Behind a servo motor's stator, this housing holds the brake and the rear bearing and carries the encoder end. Datum: its joint with the stator frame, rearward; positions are (across, up).

- Frame: 90 H7 bore, O-ring 87 × 1.5, M5 threads at (44, 28.5) and its quarter turns. A circuit board, 82 across, ends 3.4 ahead of the joint.
- Brake magnet: 79.96 across, rear face at 34, three M4 from behind at radius 35.5, at 30, 150 and 270°; 8.5 N m.
- Bearing: 47 × 14 from 34.8, sliding, with a spring washer in 2 mm behind it; 222 N radial, 130 N axial.
- Encoder mount: face at 45, bore 54, M3 at radius 31.5, at 90, 210 and 330°; cover screws M4 at (43.5, −28.5) and its quarter turns.
- Two brake leads rise at 23, meet a plug and run forward under a flat cover, whose gasket lies 51 up: M3 at 6 and 37, 16 either side.

Sealed; 96 °C; 10,000 yearly.

Most of the shape is hollows, lugs and a lead trough, which a die gives at no extra work, so it is cast in A380 with 1° of outside draft. Fits are turned from both sides.

A spigot of 89.98 mm, 7 long, centres the housing in the frame, with 3.5 mm of land ahead of its O-ring. Inside, a 4 mm wall carries the brake magnet in an 80 mm pilot, 3 deep. The bearing seat is 47.02 mm, so the outer ring can slide. It ends 16 mm behind the bearing's front face, which leaves the washer its 2 mm, at a 2.5 mm lip.

The outside of that boss is turned to 53.96 mm and centres the encoder mount.

On top, a 15 × 14 mm window lets the leads out into a trough 37 mm long, with room for a loop and the plug. A channel 10 mm wide takes them forward. The bolt lugs are cored from the front, to avoid thick metal.

The model, in FreeCAD:

```python
"""Brake housing."""

import math
import FreeCAD as App
import Part
from FreeCAD import Vector

STOCK = 0.6  # on die-cast faces that are machined
DRAFT, CORE_DRAFT, SHALLOW_DRAFT = 1, 1.5, 3  # degrees
ROOT_R = 1  # inside corners of castings
LEAD_IN = 0.5  # chamfer of seats and spigots
SLIP = 0.04
TAP_DRILL = {2: 1.6, 3: 2.5, 4: 3.3, 5: 4.2, 8: 6.8}
CLEARANCE = {2: 2.2, 3: 3.4, 4: 4.5, 5: 5.3}
PITCH = {2: 0.4, 3: 0.5, 4: 0.7, 5: 0.8, 8: 1.25}
SIZE, OVER_CORNERS = 100, 130
HALF = SIZE / 2
FLANGE_T = 10
BOLT_AT = (44, 28.5)
SPIGOT_L, SPIGOT_WALL, SPIGOT_PLAY, GROOVE_AT = 7, 3.2, 0.02, 2  # a close slip fit into each end of the frame: 3.5 of land centre it before the O-ring enters
GROOVE_W = 2
GROOVE_DEPTH = 1.2
FRAME_L = 88
LUG_FROM = 23.5
PAD_W, PAD_TOP = 42, 51
STATOR_D = 90
SLOT_CORNER = 3.5
CHANNEL_W, CHANNEL_DEPTH = 10, 3.5  # for the brake leads
BRAKE_D = 80
BRAKE_R = 35.5
SPACER_ANGLES = (30, 150, 270)
HOUSING_L, HOUSING_R, HOUSING_FLANGE_T, HOUSING_CORNER = 45, 48.5, 4, 34
BOLT_LUG_L, RIB_T, RIB_AT = 35.5, 3.2, (11, 18)
WALL_Z, WALL_T, RIM_BORE, BODY_PILOT_L = 34, 4, 83, 3
REAR_BEARING, REAR_BEARING_IN, WAVE_GAP = (20, 47, 14), 0.8, 2  # 6204
BOSS_D, BOSS_LIP, BOSS_HOLE = 54, 2.5, 38  # one bore in the mount centres the encoder on this boss
WINDOW, WINDOW_W = (16, 31), 14
TROUGH, TROUGH_R = [(3, 40, -11.5, 11.5), (10, 33, -18.5, 18.5)], 45  # cored under the lead cover
LUG_CORE, LUG_CORE_W, BOLT_LUG_ROOF, COVER_LUG_ROOF = (37, 48), 7, 4.5, 8  # the lugs are cored from the front
COVER_SCREW_AT, SMALL_THREAD = (43.5, -28.5), 7.3  # M4, four in a pinwheel
MOUNT_R, MOUNT_ANGLES, MOUNT_BOSS_D = 31.5, (90, 210, 330), 8
LID_SCREW_Z, LID_SCREW_Y = (104, 135), 16
FRAME_END = FLANGE_T + FRAME_L
REAR_SEAT_END = WALL_Z + REAR_BEARING_IN + REAR_BEARING[2] + WAVE_GAP
QUARTERS = (0, 90, 180, 270)


def lean(height, angle):
    return height * math.tan(math.radians(angle))


def polar(radius, angles):
    return [(radius * math.cos(math.radians(a)), radius * math.sin(math.radians(a))) for a in angles]


def pinwheel(x, y):
    return [(x, y), (-y, x), (-x, -y), (y, -x)]


BOLTS, COVER_SCREWS = pinwheel(*BOLT_AT), pinwheel(*COVER_SCREW_AT)
BODY_SCREWS = polar(BRAKE_R, SPACER_ANGLES)
MOUNT_SCREWS = polar(MOUNT_R, MOUNT_ANGLES)
LID_SCREWS = [(z, side * LID_SCREW_Y) for z in LID_SCREW_Z for side in (-1, 1)]


def outline(corners):
    """A closed wire through corners (point, radius); a radius of 0 leaves the corner sharp."""
    bends = []
    for i, (point, radius) in enumerate(corners):
        if radius:
            before = (corners[i - 1][0] - point).normalize()
            after = (corners[(i + 1) % len(corners)][0] - point).normalize()
            half = before.getAngle(after) / 2
            inward = (before + after).normalize()
            reach = radius / math.tan(half)
            bends.append((point + before * reach, point + inward * (radius / math.sin(half) - radius), point + after * reach))
        else:
            bends.append((point, None, point))
    edges = []
    for i, (start, middle, end) in enumerate(bends):
        edges.append(Part.LineSegment(bends[i - 1][2], start).toShape())
        if middle is not None:
            edges.append(Part.Arc(start, middle, end).toShape())
    return Part.Wire(edges)


def revolved(points):
    """A round solid from half its section through z, as (radius, z); a third number rounds that corner."""
    corners = [(Vector(point[0], 0, point[1]), point[2] if len(point) == 3 else 0) for point in points]
    return Part.Face(outline(corners)).revolve(Vector(0, 0, 0), Vector(0, 0, 1), 360)


def patches(spans, z, radius, height, turns=(0,)):
    """Drafted blocks on rounded rectangles (x0, x1, y0, y1) at height z, repeated at these angles."""
    solids = []
    for x0, x1, y0, y1 in spans:
        ends = []
        for level, inset in ((z, 0), (z + height, lean(height, DRAFT))):
            a, b, c, d = x0 + inset, x1 - inset, y0 + inset, y1 - inset
            ends.append(outline([(Vector(x, y, level), radius - inset) for x, y in ((a, c), (b, c), (b, d), (a, d))]))
        block = Part.makeLoft(ends, True, True)
        solids += [block.rotated(Vector(0, 0, 0), Vector(0, 0, 1), turn) for turn in turns]
    return solids


def drill_depth(size, thread):
    return thread + 2 * PITCH[size]


def tapped(points, normal, size, thread):
    """Blind tapped holes at these points of a plane that looks along normal."""
    core, depth = TAP_DRILL[size] / 2, drill_depth(size, thread)
    hole = revolved([(0, 0), (size / 2, 0), (size / 2, -thread), (core, -thread), (core, -depth), (0, -depth - lean(core, 31))])
    turn = App.Rotation(Vector(0, 0, 1), normal)
    return [hole.transformed(App.Placement(point, turn).toMatrix()) for point in points]


def drilled(points, diameter, z0, z1):
    return [Part.makeCylinder(diameter / 2, z1 - z0, Vector(x, y, z0)) for x, y in points]


def cored(points, diameter, mouth, end, draft=DRAFT):
    """Cast holes that narrow downward from their mouth."""
    depth = mouth - end
    return [Part.makeCone(diameter / 2, diameter / 2 - lean(depth, draft), depth, Vector(x, y, mouth), Vector(0, 0, -1)) for x, y in points]


def spigot(diameter, root, way):
    """The turned outline of a spigot with its O-ring groove, from its tip to its root."""
    r, tip = (diameter - SPIGOT_PLAY) / 2, root + way * SPIGOT_L
    bottom, near, far = diameter / 2 - GROOVE_DEPTH, root + way * (GROOVE_AT - GROOVE_W / 2), root + way * (GROOVE_AT + GROOVE_W / 2)
    return [(r - LEAD_IN, tip), (r, tip - way * LEAD_IN), (r, far), (bottom, far), (bottom, near), (r, near), (r, root)]


LUG_MIDDLE = (LUG_FROM + HOUSING_CORNER) / 2
LUG_CORES = [(LUG_MIDDLE, BOLT_LUG_L - BOLT_LUG_ROOF), (-LUG_MIDDLE, HOUSING_L - COVER_LUG_ROOF)]


def lead_trough():
    """The room that a side core leaves in the pad."""
    (long0, long1, _, narrow), (short0, short1, _, wide) = TROUGH
    top, depth = PAD_TOP + 3 * STOCK, PAD_TOP / 4
    ends = []
    for y, inset in ((top, 0), (top - depth, lean(depth, 2))):
        outer, inner = 2 - inset, 2 + inset
        side = [
            (narrow - inset, long0 + inset, outer),
            (narrow - inset, short0 + inset, inner),
            (wide - inset, short0 + inset, outer),
            (wide - inset, short1 - inset, outer),
            (narrow - inset, short1 - inset, inner),
            (narrow - inset, long1 - inset, outer),
        ]
        around = side + [(-x, z, radius) for x, z, radius in reversed(side)]
        ends.append(outline([(Vector(x, y, z), radius) for x, z, radius in around]))
    return Part.makeLoft(ends, True, True).cut(Part.makeCylinder(TROUGH_R, HOUSING_L))


def housing_blank():
    """The die casting, parted at the joint with the frame."""
    front, rear, boss_end = -STOCK, HOUSING_L + STOCK, REAR_SEAT_END + BOSS_LIP
    floor, tip, seat, root = WALL_Z + WALL_T, -SPIGOT_L - STOCK, REAR_BEARING[1] / 2, HOUSING_CORNER - 2
    blank = Part.makeCone(HOUSING_R, HOUSING_R - lean(rear - front, DRAFT), rear - front, Vector(0, 0, front))
    pieces = patches([(root, HALF, -HOUSING_CORNER, HOUSING_CORNER)], front, 1.5, HOUSING_FLANGE_T - front, QUARTERS)
    pieces += patches([(root, HALF, LUG_FROM, HOUSING_CORNER)], front, 1.5, BOLT_LUG_L - front, QUARTERS)
    pieces += patches([(root, HALF, -HOUSING_CORNER, -LUG_FROM)], front, 1.5, rear - front, QUARTERS)
    pieces += patches([(root, HALF, y - RIB_T / 2, y + RIB_T / 2) for at in RIB_AT for y in (-at, at)], front, 1.2, rear - front, (0, 180, 270))
    pieces += patches([(-PAD_W / 2, PAD_W / 2, root, PAD_TOP + 0.3 + lean(rear, DRAFT))], front, 1.2, rear - front)
    pieces.append(revolved([(0, tip), (STATOR_D / 2 + 0.4, tip), (STATOR_D / 2 + 0.7, front), (0, front)]))
    pieces.append(Part.makeCylinder(BOSS_D / 2 + 1, boss_end))
    blank = blank.multiFuse(pieces).removeSplitter()
    blank = blank.cut(revolved([(BOSS_D / 2 + 0.3, boss_end), (BOSS_D / 2 + 0.8, floor, ROOT_R), (RIM_BORE / 2 - lean(rear - floor, SHALLOW_DRAFT), floor, ROOT_R),
                                (RIM_BORE / 2, rear), (RIM_BORE / 2, boss_end)]))
    bosses = [Part.makeCone(MOUNT_BOSS_D / 2 + 0.9, MOUNT_BOSS_D / 2 + 0.5, rear - floor, Vector(x, y, floor)) for x, y in MOUNT_SCREWS]
    blank = blank.multiFuse(bosses).removeSplitter()
    mouth, step = STATOR_D / 2 - SPIGOT_WALL, WALL_Z - BODY_PILOT_L
    blank = blank.cut(revolved([(0, tip), (mouth, tip), (mouth - lean(step - tip, CORE_DRAFT), step, ROOT_R / 2), (BRAKE_D / 2 - 0.4, step), (BRAKE_D / 2 - 0.6, WALL_Z - STOCK), (seat - 0.3, WALL_Z - STOCK),
                                (seat - 0.9, REAR_SEAT_END - STOCK), (BOSS_HOLE / 2 + 0.2, REAR_SEAT_END - STOCK), (BOSS_HOLE / 2, boss_end), (0, boss_end)]))
    for y, end in LUG_CORES:
        blank = blank.cut(patches([(*LUG_CORE, y - LUG_CORE_W / 2, y + LUG_CORE_W / 2)], front, 3.3, end - front, QUARTERS))
    blank = blank.cut(cored(COVER_SCREWS, TAP_DRILL[4] - 0.3, rear, HOUSING_L - COVER_LUG_ROOF))
    blank = blank.cut(cored(BOLTS, CLEARANCE[5] - STOCK, BOLT_LUG_L, BOLT_LUG_L - BOLT_LUG_ROOF))
    return blank.cut(lead_trough())


HOUSING_FRONT = [(STATOR_D / 2 - SPIGOT_WALL - 1, -SPIGOT_L), *spigot(STATOR_D, 0, -1), (OVER_CORNERS / 2, 0)]
HOUSING_BORE = [(BRAKE_D / 2 + LEAD_IN, WALL_Z - BODY_PILOT_L), (BRAKE_D / 2, WALL_Z - BODY_PILOT_L + LEAD_IN), (BRAKE_D / 2, WALL_Z), (REAR_BEARING[1] / 2 + LEAD_IN, WALL_Z),
                (REAR_BEARING[1] / 2 + 0.01, WALL_Z + LEAD_IN), (REAR_BEARING[1] / 2 + 0.01, REAR_SEAT_END), (BOSS_HOLE / 2 - 1, REAR_SEAT_END)]
BOSS_R = (BOSS_D - SLIP) / 2
HOUSING_BACK = [(BOSS_R - LEAD_IN, REAR_SEAT_END + BOSS_LIP), (BOSS_R, REAR_SEAT_END + BOSS_LIP - LEAD_IN), (BOSS_R, HOUSING_L), (OVER_CORNERS / 2, HOUSING_L)]
HOUSING_LID_SCREWS = [(z - FRAME_END, y) for z, y in LID_SCREWS]

housing = housing_blank()
housing = housing.cut(revolved([*HOUSING_FRONT, (HOUSING_FRONT[-1][0], -2 * SPIGOT_L), (HOUSING_FRONT[0][0], -2 * SPIGOT_L)]))
housing = housing.cut(revolved([(0, HOUSING_BORE[0][1]), *HOUSING_BORE, (0, REAR_SEAT_END)]))
housing = housing.cut(revolved([*HOUSING_BACK, (HOUSING_BACK[-1][0], HOUSING_BACK[0][1])]))
housing = housing.cut(drilled(BOLTS, CLEARANCE[5], 0, BOLT_LUG_L))
housing = housing.cut(drilled(BODY_SCREWS, CLEARANCE[4], WALL_Z, WALL_Z + WALL_T))
housing = housing.cut(drilled(COVER_SCREWS, 4, HOUSING_L - COVER_LUG_ROOF, HOUSING_L))
housing = housing.cut(tapped([Vector(x, y, HOUSING_L) for x, y in MOUNT_SCREWS], Vector(0, 0, 1), 3, SMALL_THREAD))
housing = housing.cut(Part.makeBox(SIZE, HALF, SIZE, Vector(-HALF, PAD_TOP, -HALF)))
window = outline([(Vector(x, PAD_TOP, z), SLOT_CORNER) for x, z in (
    (-WINDOW_W / 2, WINDOW[0]), (WINDOW_W / 2, WINDOW[0]), (WINDOW_W / 2, WINDOW[1]), (-WINDOW_W / 2, WINDOW[1]))])
housing = housing.cut(Part.Face(window).extrude(Vector(0, -PAD_TOP / 2, 0)))
channel_end = WINDOW[0] + SLOT_CORNER
housing = housing.cut(Part.makeBox(CHANNEL_W, CHANNEL_DEPTH, 2 * channel_end, Vector(-CHANNEL_W / 2, PAD_TOP - CHANNEL_DEPTH, -channel_end)))
housing = housing.cut(tapped([Vector(y, PAD_TOP, z) for z, y in HOUSING_LID_SCREWS], Vector(0, 1, 0), 3, SMALL_THREAD))

result = housing.removeSplitter()
Part.show(result)
```
